- One of two upright sides of the cradle that hangs a carrier tube under a lifter's main beam.
- Datum: beam axis; y along the carrier, z up, with the frame flat.
- Above: a seat plate, underside at z = −52, length y = ±78. M12 studs are tapped through it at y = ±47, x = ±46, after welding.
- Below: a 70 mm square tube with side faces at x = ±35 and its top at z = −106.
- Cross plates at y = ±78 to ±90 are cut to suit this part.
- Sliding sleeves come in to y = ±173.
- The frame tilts 90°. The fixed head then fills the space beyond y = 128 above z = −66.
- Load per cheek: 2.3 kN down, or 470 N m in its own plane.
- Rain and site dirt; 240 a year.

Each cheek lies flat against the carrier's side and stands up to the seat, so it works in its own plane. I laser-cut it from 10 mm S235, which welds to both, and plate it with the finished carrier.

It is 93 mm high, so it overlaps the tube by 39 mm, and 260 mm long for a long weld there. Over the seat's 156 mm, less the notches, 470 N m gives 470,000 / 24,200 = 19 MPa.

The studs stand partly over the cheek. Two notches of 14 mm radius in the top edge let the tap run through and keep the weld off the threads.

Square top corners would strike the head by 2 mm when the frame stands upright. A 30 mm bevel leaves about 10 mm there. Both ends have it, so the cheek fits either way round.

The model, in build123d:

```python
"""Cradle cheek, drawn lying flat: x here is the frame's y, y here is its z, and y = 0 is the seat's underside, at z = -52 from the beam axis."""

from build123d import *

SIDES = (-1, 1)
STUD_Y = 47
CHEEK_T, CHEEK_L, CHEEK_H, CHEEK_BEVEL = 10, 260, 93, 30
CHEEK_NOTCH = 14  # keeps the weld off each stud's thread, and lets the tap run through

end = CHEEK_L / 2
with BuildPart() as cheek:
    with BuildSketch():
        Polygon((-end, -CHEEK_H), (end, -CHEEK_H), (end, -CHEEK_BEVEL), (end - CHEEK_BEVEL, 0), (CHEEK_BEVEL - end, 0), (-end, -CHEEK_BEVEL), align=None)
        with Locations(*[(s * STUD_Y, 0) for s in SIDES]):
            Circle(CHEEK_NOTCH, mode=Mode.SUBTRACT)
    extrude(amount=CHEEK_T)

result = cheek.part
```
